A lift screw runs in front of a column, and visitors should not see it or reach it from the aisle or from the column's outer side. Please design its cover.

Datum: the column's front outer edge, and the floor. The screw's axis is 42 mm ahead and 23 mm inward. Its nut and carrier reach 68.5 mm ahead and come within 3 mm of the outer face's plane. A moving frame post starts 90 mm inward.

The head plate's underside is at 2,310 mm. Below, a fixed foot plate spans 1,470 to 1,488 mm; it reaches 78 mm ahead, beyond any close-fitting front, and stays 2 mm inside the outer face's plane. The column's outer face has a slot for M6 nuts 20 mm behind the edge.

No load but a hand's push. Our tumbler takes 300 mm. Two a year.

Two sides need covering, so one bend is enough: an L of 3 mm 5052, laser-cut, folded to an inside radius of 3 mm and powder coated. It is 834 mm long, from 1,468 to 2,302 mm, which leaves 8 mm under the head plate.

The side leg, 108 mm, lies flat on the column's outer face and takes five M6 screws into the slot, 202.5 mm apart. The front leg stands 73 mm ahead of the column on its inside, 4.5 mm clear of the nut. It is 81 mm wide and ends 12 mm short of the moving post.

A hand's push sets the thickness and the number of screws: 100 N on the front leg's free edge, halfway between two screws, where the nut leaves 4.5 mm. A 1.5 mm sheet on two screws 810 mm apart would twist by about 0.29 rad, and that edge would move 23 mm. With 3 mm and five screws, the twist is about 0.009 rad and moves the edge 0.7 mm. The legs' own bending, taken over 150 mm of their length, adds 2.8 mm. That makes 3.5 mm, which leaves 1 mm to the nut.

The foot plate reaches farther forward than the front leg, so that leg and the bend are cut away over the lowest 22 mm. This leaves 2 mm above the foot.

The piece is too long for the tumbler, so its blank is deburred by hand, with edges broken 0.3 mm.

The cover alone does not keep visitors off the screw. When the frame is down, the screw's inner side lies open above it: from the aisle one can reach round the front leg to it, 55 mm past the edge. The nut's carrier passes there, so a fixed sheet cannot close that side. Before the stand runs, a barrier at least 1 m high must keep visitors 1.5 m from the columns; it is asked of the exhibition's designer.

The barrier does not hide the screw, which would still show at a slant from behind it, past the front leg's bare edge. So a black strip brush, 812 mm long, is glued to the outside of the front leg, along its free edge, with 40 mm bristles that point to the rear. They reach past the screw's axis, to 36 mm ahead of the column, and give way to the carrier.

The brush is bought, and the model below leaves it out.

The part in CadQuery (millimetres):

```python
"""Far screw cover, drawn upside down.

The origin is the fold's outer corner at mid-height, 1,885 mm above the floor; x runs to the rear, y inward and z down.
The strip brush, glued along the front leg's free edge, is left out.
"""

import cadquery as cq

CLEAR = {3: 3.4, 4: 4.5, 5: 5.5, 6: 6.6, 8: 9}  # ISO 273 medium
EDGE_BREAK = 0.3  # on cut edges that a hand meets


class P80:
    side, slots = 80, (-20, 20)


SPAN = 1520  # between the columns' centres
HALF = P80.side / 2
SLOT = P80.slots[1]
COLUMN_Y = SPAN / 2


class COVER:
    t, radius = 3, 3  # thick and closely screwed, to keep a hand's push off the nut
    h, notch = 834, 22
    front, rear, inner = -113, -8, 722
    screws = 202.5


def cut_edge(edge):
    """Whether an edge is a long one of the folded sheet's outline, which is broken by hand, and not a bend line"""
    centre = edge.Center()
    return edge.Length() > 5 * COVER.t and max(centre.x, centre.y) > COVER.radius + 1.5 * COVER.t


COVER_SIDE, COVER_FRONT = COVER.rear - COVER.front + COVER.t, COLUMN_Y + HALF + COVER.t - COVER.inner
COVER_SCREW_X = -SLOT - COVER.front + COVER.t
COVER_NOTCH_X = COVER.radius + 2 * COVER.t
hand = -1

cover = (
    cq.Workplane("XY", origin=(0, 0, -COVER.h / 2))
    .polyline([
        (0, 0), (COVER_SIDE, 0), (COVER_SIDE, COVER.t),
        (COVER.t, COVER.t), (COVER.t, COVER_FRONT), (0, COVER_FRONT),
    ])
    .close()
    .extrude(COVER.h)
)
cover = cover.edges(cq.selectors.NearestToPointSelector((0, 0, 0))).fillet(COVER.radius + COVER.t)
cover = cover.edges(cq.selectors.NearestToPointSelector((COVER.t, COVER.t, 0))).fillet(COVER.radius)

notch = (
    cq.Workplane("XY")
    .box(2 * COVER_NOTCH_X, COVER_FRONT, COVER.notch, centered=(True, False, True))
    .translate((0, 0, -hand * (COVER.h - COVER.notch) / 2))
)
cover = cover.cut(notch)
cover = cover.edges().filter(cut_edge).chamfer(EDGE_BREAK)

cover = (
    cover.copyWorkplane(cq.Workplane("XZ"))
    .pushPoints([(COVER_SCREW_X, k * COVER.screws) for k in range(-2, 3)])
    .hole(CLEAR[6])
)

result = cover
```
